Three steering gears run open on top of a mounting plate, where cables and fitters' fingers could reach them; they need a cover, 120 a year. From the main gear's axis and the plate's top: the main gear is 164 mm across its tips and 6 to 22 mm high. The idler, 54 mm across, is at (-79.8, 68.2), and the pinion, 44 mm, at (-114.1, 97.4); both end at 23 mm, and their centre screws, on 15 mm washers 1.2 mm thick, at 29.2. Round the pinion, four M4 cap heads stand on a 44 mm circle. An encoder ring of 84 mm rises from the main gear to 27 mm and must stay open to a sensor above, whose head spans y 30 to 48 with its underside at 27.6 mm, and whose post begins at y 90. The plate has M4 threads at radius 93, at 45°, -45° and -135°. The place is dry, and the cover carries no load beyond a hand's touch.

The shape follows the gears: three round chambers merged into one hood, with 2 mm walls. Folding it from sheet would take several joints, and a mould doesn't pay at 120 a year, so it is printed in PA12 powder, which needs neither tool nor supports.

Main gear and idler get 3 mm of air round their tips. The pinion's chamber is 54 mm wide instead, because the M4 heads beside it reach 51 mm across.

The roof's inside is 24 mm above the plate, 1 mm over the two small gears. Raising all of it for their centre screws would run it into the sensor's head, which is only 1.6 mm above the roof's top, so only two caps, 22 mm across, rise there, with 1.8 mm over the screw heads.

An 88 mm opening leaves the encoder ring free by 2 mm all round. Toward the sensor's post the wall ends at 87 mm, 3 mm short of it. Three feet, 4 mm thick, take the screws outside the wall, where a key reaches them from above.

The part in build123d (millimetres):

```python
"""Gear guard. Heights are measured from the floor; the plate's top is at 256."""

import math
from build123d import *

MOUNT_TOP = 256
MODULE_M = 2
GEAR_TEETH = 80
IDLER_TEETH = 25
PINION_TEETH = 20
GEAR_LINE = 139.5
GEAR_Z = 262
GEAR_W = 16
STEER_CIRCLE = 44
GUARD_TOP, GUARD_WALL, GUARD_SCREW_R = 282, 2, 93
THREADS = {3: (0.5, 3.4, 5.5, 5.7, 6.72, 2.5), 4: (0.7, 4.5, 7, 7.6, 8.96, 3), 5: (0.8, 5.5, 8.5, 9.5, 11.2, 4), 6: (1, 6.6, 10, 10.5, 13.44, 5),
           8: (1.25, 9, 13, 14, 17.92, 6), 10: (1.5, 11, 16, 17.5, 22.4, 8), 12: (1.75, 13.5, 18, 21, 26.88, 10)}
UP = (0, 0, 1)
DOWN = (0, 0, -1)
EAST = (1, 0, 0)
CUT = Mode.SUBTRACT
BASED = (Align.CENTER, Align.CENTER, Align.MIN)


def facing(point, way):
    """A place at the point, with its z along the way."""
    return Location(Plane(Vector(point), x_dir=EAST if abs(way[2]) > 0.99 else Vector(UP).cross(Vector(way)), z_dir=way))


def polar(r, angle):
    return r * math.cos(math.radians(angle)), r * math.sin(math.radians(angle))


def level(points, z):
    return [(x, y, z) for x, y in points]


def rods(points, d, length, way=UP, mode=Mode.ADD):
    with Locations(*[facing(p, way) for p in points]):
        Cylinder(d / 2, length, align=BASED, mode=mode)


def holes(points, d, depth, way=DOWN):
    rods(points, d, depth, way, CUT)


def clear(points, size, depth, way=DOWN):
    holes(points, THREADS[size][1], depth, way)


IDLER_AT = polar(MODULE_M * (GEAR_TEETH + IDLER_TEETH) / 2, GEAR_LINE)
PINION_AT = polar(MODULE_M * (GEAR_TEETH + 2 * IDLER_TEETH + PINION_TEETH) / 2, GEAR_LINE)
GUARD_SCREWS = [polar(GUARD_SCREW_R, angle) for angle in (45, -45, -135)]
GEAR_TOP = GEAR_Z + GEAR_W

with BuildPart() as guard:
    rods(level(GUARD_SCREWS, MOUNT_TOP), 16, 4)
    for wall, mode in ((GUARD_WALL, Mode.ADD), (0, CUT)):
        for middle, count in (((0, 0), GEAR_TEETH), (IDLER_AT, IDLER_TEETH), (PINION_AT, PINION_TEETH)):
            rods([(*middle, MOUNT_TOP)], max(MODULE_M * (count + 5), STEER_CIRCLE + 10) + 2 * wall, GUARD_TOP - GUARD_WALL + wall - MOUNT_TOP, UP, mode)
        rods(level((IDLER_AT, PINION_AT), GEAR_TOP), 18 + 2 * wall, 9 + wall, UP, mode)
    holes([(0, 0, GUARD_TOP)], 88, GUARD_WALL)
    clear(level(GUARD_SCREWS, MOUNT_TOP), 4, 4, UP)

result = guard.part
```
